Students land hard. This piece sits under each motor of a 0.75 kg quadcopter and takes the landing.

- It bears on the flat underside of a 15 mm wide arm, which must stand 16 mm above the floor. The arm widens to 22.4 mm under the motor.
- Four M3 motor screws come up through it from below, on a 16 mm circle at 45° to the arm. Their heads are 5.7 mm across.
- Round each screw is a metal bush, 4.5 mm outside and 3 mm long, which takes the clamping load and must stay in the foot during assembly.
- At rest it carries about 2 N; in a bad landing one foot takes the whole blow.
- Classroom floors, dry. 800 a year.

The foot has to give and come back, so I mould it in hard TPU. A print would have its layers across the leg, just where it bends.

The sole is 19 mm square and 3 mm thick, the length of the bushes, so the screws clamp metal. Its holes are 4.4 mm and grip the 4.5 mm bushes. The leg has to pass between the screw heads, which leave 5.6 mm; it is about 5.2 mm wide there and tapers to 4.6 mm at the floor, which also gives the mould its draft. Along the arm it narrows from 23 mm to 10 mm, with a 1.5 mm radius at the tip.

A 7 x 3.6 mm window through the leg lets it fold a little in a landing. The mould parts at the top face, and one slide makes the window.

CAD program (CadQuery, mm):

```python
"""Foot. Hangs under the arm on the motor screws, with its leg between their heads; its top face is at z = 0."""

from math import cos, radians, sin
import cadquery as cq

FOOT_H = 16
MOTOR_HOLES = 16  # the "16 x 16" mount of 22 mm racing motors: four M3 on a circle of this diameter
BUSH_D = 4.5
BUSH_GRIP = 0.1
CORNER_R = 2
SOLE_W, SOLE_T = 19, 3
LEG_TOP, LEG_TIP = (-2, 23, 5.4), (-7.5, 10, 4.6)  # place along the arm, length, width
LEG_WINDOW = (-5.5, -9, 7, 3.6)  # place along the arm and under it, length, height


def polar(centre, radius, angle):
    return centre[0] + radius * cos(radians(angle)), centre[1] + radius * sin(radians(angle))


MOTOR_SCREWS = [polar((0, 0), MOTOR_HOLES / 2, 45 + 90 * k) for k in range(4)]


def leg_window():
    """Opening that lets the leg give in a landing."""
    return (
        cq.Workplane("XZ")
        .moveTo(*LEG_WINDOW[:2])
        .slot2D(*LEG_WINDOW[2:])
        .extrude(SOLE_W / 2, both=True)
    )


leg = (
    cq.Workplane("XY")
    .moveTo(LEG_TOP[0], 0)
    .slot2D(*LEG_TOP[1:])
    .workplane(offset=-FOOT_H)
    .moveTo(LEG_TIP[0], 0)
    .slot2D(*LEG_TIP[1:])
    .loft()
    .faces("<Z")
    .edges()
    .fillet(1.5)
)

sole = (
    cq.Workplane("XY")
    .rect(SOLE_W, SOLE_W)
    .extrude(-SOLE_T)
    .edges("|Z")
    .fillet(2 * CORNER_R)
)

foot = (
    sole.union(leg)
    .cut(leg_window())
    .pushPoints(MOTOR_SCREWS)
    .hole(BUSH_D - BUSH_GRIP, SOLE_T)
)

result = foot
```
